The brain-signal board of a headset needs a small open-topped case that lies on the table by the wearer. Datum: the board's centre, x and y in mm.

The board is 61 square with 14 mm cut off its corners and 1.6 thick. Its M3 holes are at (±22.5, ±14). Electrode leads plug in from above. Its battery socket hangs under the edge at y = +30.5, and the plug is pulled by hand for each charge.

The battery is a soft lithium cell, 30 x 37 x 5, centred at (0, -4) under the board. Its leads leave at x = 7 toward +y. It must not be pressed or chafed, and needs 2 mm of height to swell. A thin cover lies over the cell, level with the supports under the board's holes, and M3x10 screws go 5 mm into those supports. Five a year, for indoor use.

The soft cell decides the inside. It gets its own pocket, 31 x 38 mm with 1.6 mm walls, so it has half a millimetre all round and no screw or post can reach it. The pocket is 7 mm deep: 5 for the cell and 2 for swelling. A 5 mm gap in its wall lets the leads out.

Four 8 mm posts end level with the pocket's rim, 10 mm above the table, so the cover lies flat on both. Their 4 mm holes for heat-set inserts are 7 mm deep and stop at the 3 mm floor.

The outer wall follows the board's eight-sided outline with 1 mm of room, is 2 mm thick and stands 18 mm high. On the socket's side a 20 mm notch runs down to the floor, wide enough for a finger to reach the plug.

It is a PLA print on its floor, without supports.

The model, in FreeCAD:

```python
"""EEG case."""

import FreeCAD as App
import Part
from FreeCAD import Vector

INSERT_D = 4
INSERT_HOLE_DEPTH = 7
TRAY_FLOOR = 3
TRAY_WALL = 2
POST_D = 8
PAD_ROOM = 2
EEG_SIZE = 61
EEG_CORNER = 14
EEG_CASE_H = 18
EEG_HOLES = [(x * 22.5, y * 14) for x in (-1, 1) for y in (-1, 1)]
CELL_NOTCH_W = 20
CELL_T, CELL_W, CELL_L, CELL_Y, CELL_PLAY, CELL_WALL = 5, 30, 37, -4, 0.5, 1.6
CELL_POCKET = (CELL_W + 2 * CELL_PLAY, CELL_L + 2 * CELL_PLAY)
CELL_LEAD_X, CELL_LEAD_GAP = 7, 5
EEG_POST_TOP = TRAY_FLOOR + CELL_T + PAD_ROOM


def octagon(size, z=0):
    a = size / 2
    b = a - EEG_CORNER * size / EEG_SIZE
    points = [(a, -b), (a, b), (b, a), (-b, a), (-a, b), (-a, -b), (-b, -a), (b, -a), (a, -b)]
    return Part.Face(Part.makePolygon([Vector(x, y, z) for x, y in points]))


def box(width, length, height, x, y, z):
    """A box centred on x and y, standing on z."""
    return Part.makeBox(width, length, height, Vector(x - width / 2, y - length / 2, z))


case = octagon(EEG_SIZE + 2 + 2 * TRAY_WALL).extrude(Vector(0, 0, EEG_CASE_H))
case = case.cut(octagon(EEG_SIZE + 2, TRAY_FLOOR).extrude(Vector(0, 0, EEG_CASE_H)))

# the cell's pocket, with a gap for its leads
pocket_h = EEG_POST_TOP - TRAY_FLOOR
pocket = box(*(size + 2 * CELL_WALL for size in CELL_POCKET), pocket_h, 0, CELL_Y, TRAY_FLOOR)
pocket = pocket.makeFillet(CELL_WALL, [e for e in pocket.Edges if e.BoundBox.ZLength > pocket_h / 2])
pocket = pocket.cut(box(*CELL_POCKET, pocket_h, 0, CELL_Y, TRAY_FLOOR))
pocket = pocket.cut(
    box(CELL_LEAD_GAP, 4 * CELL_WALL, pocket_h, CELL_LEAD_X, CELL_Y + CELL_L / 2, TRAY_FLOOR)
)
case = case.fuse(pocket)

# the cell's plug is drawn out here for charging
case = case.cut(box(CELL_NOTCH_W, 4 * TRAY_WALL, EEG_CASE_H, 0, EEG_SIZE / 2, TRAY_FLOOR))

posts = [Part.makeCylinder(POST_D / 2, EEG_POST_TOP, Vector(x, y, 0)) for x, y in EEG_HOLES]
case = case.multiFuse(posts).removeSplitter()
for x, y in EEG_HOLES:
    case = case.cut(
        Part.makeCylinder(INSERT_D / 2, INSERT_HOLE_DEPTH, Vector(x, y, EEG_POST_TOP - INSERT_HOLE_DEPTH))
    )

result = case
Part.show(result)
```
